- Function: a post between two plates of a racing drone, and also the nut that clamps an arm below.
- The plates are laminate and stand 25 mm apart.
- From below, an M3 screw enters 5.7 mm and is tightened to 0.8 N m, which pulls about 1.3 kN.
- From above, an M3 screw enters up to 8 mm.
- The post must be held while the lower screw is tightened. Later, a soft sleeve pushed over it must keep it from turning when that screw is undone at the field.
- The sleeve is 7.2 mm across outside and needs at least 0.6 mm of wall, so the post must fit within a 6 mm circle.
- It must not crush the laminate under it.
- Every gram counts. Outdoor use, 4,000 a year.

The post has to resist turning in a spanner and in a soft sleeve, so it is a hexagon, 5 mm across flats and 5.8 mm across corners. Hexagon bar in 7075-T6 brings the flats with it. The blank is sawn, then faced, drilled and tapped from each end in a collet, and anodised.

The length is 25 mm, set by the plates. Each end has 10 mm of M3 thread, enough for the 8 mm screw, so either end can go down. A 2.5 mm hole runs right through.

At the thread the section is 14.6 mm², so 1.3 kN gives about 90 MPa, well within the alloy's strength. The end face matters more. Only the corners are chamfered, to a 5.4 mm circle, and the thread's mouth is kept to 3.3 mm. That leaves 12.7 mm² on the laminate, or about 105 MPa.

The model, in CadQuery:

```python
"""Standoff. The nut of an arm's clamp screw. Only its corners are chamfered, which leaves it a broad face on the laminate."""

import math

import cadquery as cq

STANDOFF_L = 25
M3 = 3
M3_CORE = 2.5
STANDOFF_FLATS, STANDOFF_FACE_D, STANDOFF_THREAD, THREAD_MOUTH = 5, 5.4, 10, 3.3

face, cone = STANDOFF_FACE_D / 2, 1
corners = (
    cq.Workplane("XZ")
    .polyline([(0, 0), (face, 0), (face + cone, cone), (face + cone, STANDOFF_L - cone), (face, STANDOFF_L), (0, STANDOFF_L)])
    .close()
    .revolve(360, (0, 0, 0), (0, 1, 0))
)
standoff = (
    cq.Workplane("XY")
    .polygon(6, STANDOFF_FLATS / math.cos(math.pi / 6))
    .extrude(STANDOFF_L)
    .intersect(corners)
    .faces(">Z").workplane(origin=(0, 0, 0))
    .hole(M3_CORE)
)
for end in ("<Z", ">Z"):
    standoff = (
        standoff.faces(end).workplane(origin=(0, 0, 0))
        .cskHole(M3, THREAD_MOUTH, 90, depth=STANDOFF_THREAD)
    )

result = standoff
```
